This part carries a robot's tilting camera head between two cheeks and houses both wrist motors. The datum is the tilt axis, with distances back toward the arm. At 170 mm it meets the forearm: a 66 mm recess 3.5 mm deep, four M5 threads at ±21.5 across and ±32 high, and a 6 mm pin 40 mm to one side. The head's neck is 62 mm across and swings ±120°. One cheek takes a reducer ring of 70 mm with twelve M3 on a 64 mm circle, the other a 52 mm bearing carrier with four M3 on 60 mm. Two motors, 40 mm square and 111 mm long, lie across at 94 and 137 mm, each with 2 mm of belt adjustment either way. Two hollow covers, which also house the belts, sit on flats 98 mm apart, each with six M3 at 29, 68 and 158 mm, ±31.5 high; each motor's plate has two M3 at ±30.5. In the wall behind the neck, two rubber bumpers on 5 mm stems, at ±32 high, stop it just past its travel. A tick on the carrier's cheek marks zero tilt. The load is 200 N, 180 mm ahead of the axis. A depot must change the whole wrist with hand tools. 100 a year.

A hollow body with a motor bay and two cheeks suits sand casting in A356, with one core for the bay and one for the gap. The gap is 66 mm, 2 mm clear of the neck on each side, which leaves cheeks 16 mm thick. The bay is 89 mm long and holds the two motors 2.8 mm apart, with room at each end for their adjustment. Toward each other they could move 2 + 2 = 4 mm, which is 1.2 mm too much, so the rear motor is slid forward only while the front one stands at its middle place or ahead of it; that leaves at least 0.8 mm.

At the forearm the moment is 200 × 0.35 = 70 N m, light work for four M5 screws through an 11 mm wall. Those screws lie at the back of the bay, so I put four 9.5 mm holes in the wall between bay and gap, in line with them, for a long driver. A 36 mm hand hole above and one below reach the motor plugs. A 66 mm spigot centres the fork and the pin sets its angle. A slot of 22 × 58 mm passes the wires. Sides, seats and spigot are milled.

CAD program (CadQuery, mm):

```python
"""Wrist fork."""

import math
import cadquery as cq

PITCH = {3: 0.5}
CLEARANCE = {5: 5.5}
DOWEL_D = 6  # ISO 2338
LEAD_IN = 0.5
DRAFT = 2
ROOF = 1.1  # draft of the widest cast faces
DRILL_POINT = 140
CENTRE = ((0, 0),)


def ring(diameter, count, start=0):
    return [(diameter / 2 * math.cos(a), diameter / 2 * math.sin(a)) for a in (math.radians(start + 360 * k / count) for k in range(count))]


def polar(radius, angle, u=0, v=0):
    return u + radius * math.cos(math.radians(angle)), v + radius * math.sin(math.radians(angle))


def corners(u, v):
    return [(u, v), (-u, v), (-u, -v), (u, -v)]


TICK = 0.4
BUMPER_STEM = 5
A5_RING_D, A5_RING, A5_NOSE_D, A5_OUTPUT = 70, 13, 58, 32
A5_RING_BOLT, A5_RING_SPOTS = 3, ring(64, 12, 15)
PORT_D, PORT_GRIP = 36, 4.5  # hand holes, shut by snap-in plugs: diameter, and thickness of the wall that a plug grips
FORK_REAR = -170
FORK_SPIGOT_D, FORK_SPIGOT = 66, 3
FORK_HALF, FORK_GAP, FORK_CROTCH, NOSE_R = 49, 33, -62, 38  # half the width over the cheeks and of the gap; x of the gap's end wall; radius of the cheeks' ends
BAY_X, BAY_HALF, BAY_SIDE, BAY_WINDOW = (-159, -70), 37.5, 27, 26.5
A5_MOTOR_X = -93.7
A6_MOTOR_X = -136.5
WRIST_HALF = 67.5
# ovals: half width, half height, then y, z and radius of the corners
ROOT_OVAL, NOSE_OVAL = (WRIST_HALF, 49, 34, 13, 31), (WRIST_HALF, NOSE_R + 2, FORK_HALF, 25.2, 13)
COVER_SPOTS = [(x, s * 31.5) for x in (-29, -68, -158) for s in (1, -1)]
FORK_SPOTS = corners(21.5, 32)
FORK_GRIP = BAY_X[0] - FORK_REAR
WIRE_SLOT = (22, 58)
TILT_HALF = 23
A5_OUTPUT_Y = TILT_HALF - 2
A5_BACK_Y = A5_OUTPUT_Y + A5_OUTPUT
A5_LIP_Y = A5_BACK_Y - A5_RING
CARRIER_D = 52


def turned(*points):
    """A solid of revolution about Z, from the corners (r, z) of its section."""
    return cq.Workplane("XZ").polyline(points).close().revolve(360, (0, 0, 0), (0, 1, 0)).val()


def seat(d, depth):
    """A flat-floored bore with a lead-in."""
    r = d / 2
    return turned((0, 0), (r + LEAD_IN, 0), (r, -LEAD_IN), (r, -depth), (0, -depth))


def tapped(d, depth):
    """A blind threaded hole, with its deeper core drilling."""
    core = round(d - PITCH[d] + 0.01, 1) / 2
    drill_depth = depth + 2.5 * PITCH[d]
    point = core / math.tan(math.radians(DRILL_POINT / 2))
    return turned((0, 0), (d / 2, 0), (d / 2, -depth), (core, -depth), (core, -drill_depth), (0, -drill_depth - point))


def at_spots(side, spots, cutter):
    return side.pushPoints(spots).eachpoint(lambda place: cutter.moved(place), True)


def oval_points(shape):
    """The ends and middles of the eight arcs of an oval."""
    half, high, y, z, r = shape
    first, last = 2 * math.degrees(math.atan2(half - y - r, z)), 90 - 2 * math.degrees(math.atan2(high - z - r, y))
    corner = [polar(r, a, y, z) for a in (first, (first + last) / 2, last)]
    upper = [*corner, (0, high), *((-u, v) for u, v in reversed(corner)), (-half, 0)]
    return [*upper, *((-u, -v) for u, v in upper), upper[0]]


def oval(shape, x):
    points = [cq.Vector(x, u, v) for u, v in oval_points(shape)]
    return cq.Wire.assembleEdges([cq.Edge.makeThreePointArc(*points[k:k + 3]) for k in range(0, 16, 2)])


# Fork and covers as one body: it tapers from the forearm to the tilt axis (A5), and is domed about that axis.
taper = cq.Workplane(obj=cq.Solid.makeLoft([oval(ROOT_OVAL, FORK_REAR), oval(NOSE_OVAL, 0)], True))
start, middle, end = oval_points(NOSE_OVAL)[2:5]
dome = (
    cq.Workplane("YZ")
    .moveTo(start[0], 0)
    .lineTo(*start)
    .threePointArc(middle, end)
    .lineTo(end[0], 0)
    .close()
    .revolve(180, (0, 0, 0), (1, 0, 0))
)
skin = taper.union(dome).intersect(cq.Workplane("XY").box(800, 2 * FORK_HALF, 800))

spigot = (
    cq.Workplane("YZ", origin=(FORK_REAR, 0, 0))
    .circle(FORK_SPIGOT_D / 2 - 0.02)
    .extrude(-FORK_SPIGOT)
    .faces("<X")
    .chamfer(LEAD_IN)
)

# The motor bay with a window on each side; the gap between the cheeks.
bay_length, bay_middle = BAY_X[1] - BAY_X[0], (BAY_X[0] + BAY_X[1]) / 2
window = (
    cq.Workplane("XZ", origin=(bay_middle, -BAY_SIDE, 0))
    .placeSketch(cq.Sketch().rect(bay_length, 2 * BAY_WINDOW).vertices().fillet(4))
    .extrude(47, taper=ROOF)
)
bay = (
    cq.Workplane("XY")
    .box(bay_length, 2 * BAY_SIDE, 2 * BAY_HALF)
    .edges("|Y")
    .fillet(1)
    .translate((bay_middle, 0, 0))
    .union(window)
    .union(window.mirror("XZ"))
)
wall = FORK_CROTCH - 1
wall_end = wall + FORK_GAP * math.tan(math.radians(DRAFT))
gap = (
    cq.Workplane("XY")
    .polyline([(wall, 0), (wall_end, -FORK_GAP), (65, -FORK_GAP), (65, FORK_GAP), (wall_end, FORK_GAP)])
    .close()
    .extrude(70, both=True)
    .edges("|Z and (>Y or <Y)")
    .fillet(6)
)

fork = skin.union(spigot).cut(bay).cut(gap)

far = cq.Workplane(cq.Plane((0, FORK_HALF, 0), (1, 0, 0), (0, 1, 0)))
near = cq.Workplane(cq.Plane((0, -FORK_HALF, 0), (1, 0, 0), (0, -1, 0)))
cheek = FORK_HALF - FORK_GAP

# tilt drive
fork = fork.cut(at_spots(far, CENTRE, seat(A5_RING_D, FORK_HALF - A5_LIP_Y)))
fork = fork.cut(far.circle((A5_NOSE_D + 0.4) / 2).extrude(-cheek))
fork = fork.cut(far.pushPoints(A5_RING_SPOTS).circle(A5_RING_BOLT / 2).extrude(-cheek))

# carrier
fork = fork.cut(at_spots(near, CENTRE, seat(CARRIER_D, cheek)))
fork = fork.cut(at_spots(near, ring(60, 4, 45), tapped(3, 7)))

# covers and motor plates
for side, motor_x in ((far, A5_MOTOR_X), (near, A6_MOTOR_X)):
    plate_spots = [(motor_x, 30.5), (motor_x, -30.5)]
    fork = fork.cut(at_spots(side, COVER_SPOTS + plate_spots, tapped(3, 8)))

# screws and dowel of the rear flange, and the way to them through the gap's end wall
rear = cq.Workplane("YZ", origin=(FORK_REAR, 0, 0))
fork = fork.cut(rear.pushPoints(FORK_SPOTS).circle(CLEARANCE[5] / 2).extrude(FORK_GRIP))
fork = fork.cut(rear.pushPoints([(-40, 0)]).circle(DOWEL_D / 2).extrude(FORK_GRIP + 1))
crotch = cq.Workplane("YZ", origin=(FORK_CROTCH, 0, 0))
access_depth = FORK_CROTCH - BAY_X[1] + 2
fork = fork.cut(crotch.pushPoints(FORK_SPOTS).circle(9.5 / 2).extrude(-access_depth))
fork = fork.cut(crotch.pushPoints([(0, 32), (0, -32)]).circle(BUMPER_STEM / 2).extrude(-access_depth))

# hand holes
for s, x in ((1, A5_MOTOR_X), (-1, A6_MOTOR_X)):
    port = cq.Workplane("XY", origin=(x - 2, 0, s * (BAY_HALF + PORT_GRIP + 7)))
    fork = fork.cut(port.circle((PORT_D + 4) / 2).extrude(-s * 7))
    fork = fork.cut(port.circle(PORT_D / 2).extrude(-s * (7 + PORT_GRIP)))

# a V of 90 degrees across the end of the near cheek
tick_x, lift = NOSE_R + 0.2, 2
tick = (
    cq.Workplane("XZ", origin=(tick_x, -(FORK_GAP + FORK_HALF) / 2, 0))
    .polyline([(0.03 - TICK, 0.03), (lift, TICK + lift), (lift, -TICK - lift), (0.03 - TICK, -0.03)])
    .close()
    .extrude((cheek + 8) / 2, both=True)
)
fork = fork.cut(tick)

wire_slot = (
    cq.Workplane("YZ", origin=(FORK_REAR - FORK_SPIGOT, 0, 0))
    .slot2D(WIRE_SLOT[1], WIRE_SLOT[0], 90)
    .extrude(FORK_SPIGOT + FORK_GRIP + 1)
)
result = fork.cut(wire_slot)
```
